A drone's propeller has to be fixed to a plain motor shaft with no flat, key or thread. Design the shaft adapter that grips it.

Datum: the end face of the motor's rotor, with lengths measured away from the motor.

- The shaft is 5 mm in diameter and 15 mm long. Keep 1 mm clear of the rotor.
- A driver disc surrounds the adapter from 3 to 9 mm; its bore will be matched to the adapter.
- The propeller's yoke sits from 9 to 17 mm, on a bore of 8.1 mm.
- Next come a washer of 1.6 mm and a plain M8 nut 6.8 mm high, tightened to 6 N m. Tightening must lock disc, yoke and shaft together.
- The spinner is held by an M3 screw on the axis, from the far end.
- Torque reaches 0.62 N m, with abrupt braking, at up to 11,400 rpm. It must run true.
- It must come off again for transport or a new motor.
- 1,000 a year.

A plain shaft can only be held by friction, so the part is a slit taper. The nut pulls it into the driver disc, and the cone closes on the shaft.

The cone narrows from 11 to 8 mm over 8 mm. At 6 N m an M8 nut pulls with about 6 / (0.2 x 0.008) = 3,750 N. With friction of 0.15, the taper turns this into roughly 4 N m of grip, against 0.62 N m needed. A slit 0.8 mm wide and 11 mm long lets it close and spring open again.

The weakest section lies just behind the cone: 8 mm outside, 5 mm bore, less the slit, or 28 mm². It sees 133 MPa in tension, which 7075-T6 bears with a wide margin.

The bore is 15 mm deep and takes 14 mm of shaft. The M8 thread covers the last 12 mm of the 28 mm length. An M3 hole enters 9 mm from the end and leaves 4 mm of solid metal before the bore.

Turning keeps cone, bore and thread on one axis.

CAD program (CadQuery, mm):

```python
"""Collet. z runs away from the motor; z = 0 is the collet's motor end, 1 mm from the rotor's end face."""

import cadquery as cq

SHAFT_D = 5
COLLET_L = 28
COLLET_D = 8
CONE_D = 11
CONE_L = 8
SLIT_W = 0.8
SLIT_L = 11
COLLET_BORE = 15
COLLET_TAP = 9


def turned(*corners):
    """A round piece about z, from the corners (radius, z) of its half section."""
    return cq.Workplane("XZ").polyline(corners).close().revolve(360, (0, 0), (0, 1))


part = turned((SHAFT_D / 2 + 0.3, 0), (CONE_D / 2, 0), (COLLET_D / 2, CONE_L), (COLLET_D / 2, COLLET_L - 0.8), (COLLET_D / 2 - 0.8, COLLET_L),
              (1.5, COLLET_L), (1.5, COLLET_L - COLLET_TAP + 1), (1.25, COLLET_L - COLLET_TAP + 1), (1.25, COLLET_L - COLLET_TAP), (0, COLLET_L - COLLET_TAP),
              (0, COLLET_BORE), (SHAFT_D / 2, COLLET_BORE), (SHAFT_D / 2, 0.3))

result = part.cut(cq.Workplane("XY").box(CONE_D, SLIT_W, SLIT_L, centered=(True, True, False)))
```
